- Make 600 a year, two for each instrument.
- The piece joins a gearmotor's shaft to the end of a drum and turns it, at up to 120°/s and 0.5 Nm peak.
- Datum: the drum's flat end face and its axis, z outward.
- Shaft: 3 mm in diameter with a flat that leaves 2.5 mm; it ends at z 9.5. Bearings guide the drum, so the shaft must not be made to do it.
- Drum: three M3 threads on a 24 mm radius, at 0°, 120° and 240°. Its end is open to 35 mm in diameter.
- Keep free: beams leave the drum along the axis at 60°, 180° and 300°, from 20 mm off the axis outward.
- The cap comes off through a hatch in service, with the drum in place.
- Vacuum at 35 °C.

Three screws at 0°, 120° and 240° and three beams between them suggest a triangle. Its corners reach out to the screws, and its sides pass 19 mm from the axis, inside the 20 mm where the beams begin. A round cap that holds screws on a 24 mm radius would cover part of each beam.

The plate is 4 mm thick, with corners rounded to 8 mm. On it stands a boss of 14 mm diameter up to z 11, so it surrounds all of the shaft that stands out past the drum's end. An M3 set screw at z 7 bears on the flat and carries the torque. The bore is 3.1 mm and the screw holes 3.4 mm: this play lets the cap settle where the bearings put the drum, without bending the shaft.

It is milled from 6061 on two sides and drilled across. Aluminium adds little to the turning mass. All three plate screws go in from the drum's free end and the set screw from the side, so the cap comes off with the drum in place. The plate screw at 0° stands in front of the set screw, and its 3 mm head reaches up to z 7, into the way of the key. So it comes out before the set screw is loosened. In assembly all three plate screws go in after the set screw is tight: if they already held the cap, the set screw would push the shaft across the play in the bore and bend it.

The model, in CadQuery:

```python
"""Drum cap."""

import cadquery as cq

CLEAR = {2.5: 2.9, 3: 3.4, 4: 4.5, 5: 5.5, 6: 6.6, 8: 9}  # ISO 273 clearance holes

DRUM_ENDS = (9, 67)
DRUM_GRUB = 74
DRUM_CAP_THICK = 4


def make_drum_cap():
    """The gearmotor's shaft drives the drum through it. The drum's end face, which is the brief's datum, lies at z = 67 here."""
    start, top = DRUM_ENDS[1], DRUM_GRUB + 4
    base = cq.Workplane("XY", origin=(0, 0, start))
    cap = (
        base.polygon(3, 2 * 38)
        .extrude(DRUM_CAP_THICK)
        .edges("|Z")
        .fillet(8)
        .faces(">Z")
        .workplane(origin=(0, 0, 0))
        .polarArray(24, 0, 360, 3)
        .hole(CLEAR[3])
    )
    boss = base.circle(14 / 2).extrude(top - start)
    cap = cap.union(boss).faces(">Z").workplane(origin=(0, 0, 0)).hole(3.1)
    grub = cq.Workplane("YZ", origin=(0, 0, DRUM_GRUB)).circle(3 / 2).extrude(14, both=True)
    return cap.cut(grub)


result = make_drum_cap()
```
